- At the end of a pipette's measuring stroke the thumb must feel a clear step, and then be able to press 3 mm further to empty the tip. This sprung part makes that stop.
- Datum: the downward stop face of a calibration sleeve, open to 9.4 mm inside. Its skirt, 11 mm in bore, reaches to −4 mm.
- A tip cone begins at −5 mm, with a mouth 11.3 mm wide and 0.9 mm deep.
- The piston's head, 8.8 mm across, lands from above and pushes the part down 3 mm.
- From below a spring holds it up: 10 mm outside, 1 mm wire, 10.5 N at rest and 15 N when pushed down.
- A return spring, 7.2 mm outside, passes through the middle and needs guiding clear of the piston.
- The sleeve can be adjusted 1 mm up or down. The cone and the lowest place of the piston's head, 3 mm below the datum at the middle setting, stay where they are.
- Steam at 121 °C; 50,000 a year.

Sleeve and piston head must meet the same flat face, or the stop would not lie where the sleeve sets it. A plain ring does this. It is injection moulded in PVDF, which slides in the skirt and bears steam.

- **Outside:** 10.8 mm, with 0.1 mm of clearance all round in the skirt.
- **Hole:** 7.7 mm guides the 7.2 mm return spring. It leaves the piston's head a landing between 8.1 and 8.8 mm, about 9.3 mm². At 15 N that is 1.6 MPa.
- **Thickness:** 2.5 mm. Pushed down 3 mm, the ring still stands 1 mm inside the skirt and already 0.5 mm inside the cone's mouth. With the sleeve raised 1 mm, the mouth alone centres it.
- **Edges:** 0.2 mm chamfers help it to enter both bores, and make the two faces alike, so it can be fitted either way up.
- **Gate:** a flat 0.25 mm deep keeps the gate's stub inside the sliding diameter.

The model, in build123d:

```python
"""Stop ring. Its underside lies at z = 0; its top, at z = 2.5, rests against the sleeve's stop face, the datum."""

from build123d import *

GATE_FLAT = 0.25
PITCH = 0.8
OVERRUN = PITCH / 2
DECK = 56.5
NUT_L = 6.5
STOP_L = 3.6
PLUG_L = 4
SCREW_LOW = DECK - NUT_L - OVERRUN - STOP_L
HEAD_L = 3
RING_D = 10.8
RING_T = 2.5
PISTON_HEAD = SCREW_LOW - PLUG_L - HEAD_L
BUSH_LOW = -9.5
BUSH_L = 3
RETURN_SPRING = (0.6, 7.2, 26, 80, PISTON_HEAD - BUSH_LOW - BUSH_L)  # guided on its outside by cone and stop ring, clear of the piston
UP = (Align.CENTER, Align.CENTER, Align.MIN)

with BuildPart() as ring:
    Cylinder(RING_D / 2, RING_T, align=UP)
    Hole(RETURN_SPRING[1] / 2 + 0.25)
    chamfer(ring.edges().filter_by(GeomType.CIRCLE), 0.2)
    split(bisect_by=Plane.YZ.offset(RING_D / 2 - GATE_FLAT), keep=Keep.BOTTOM)

result = ring.part
```
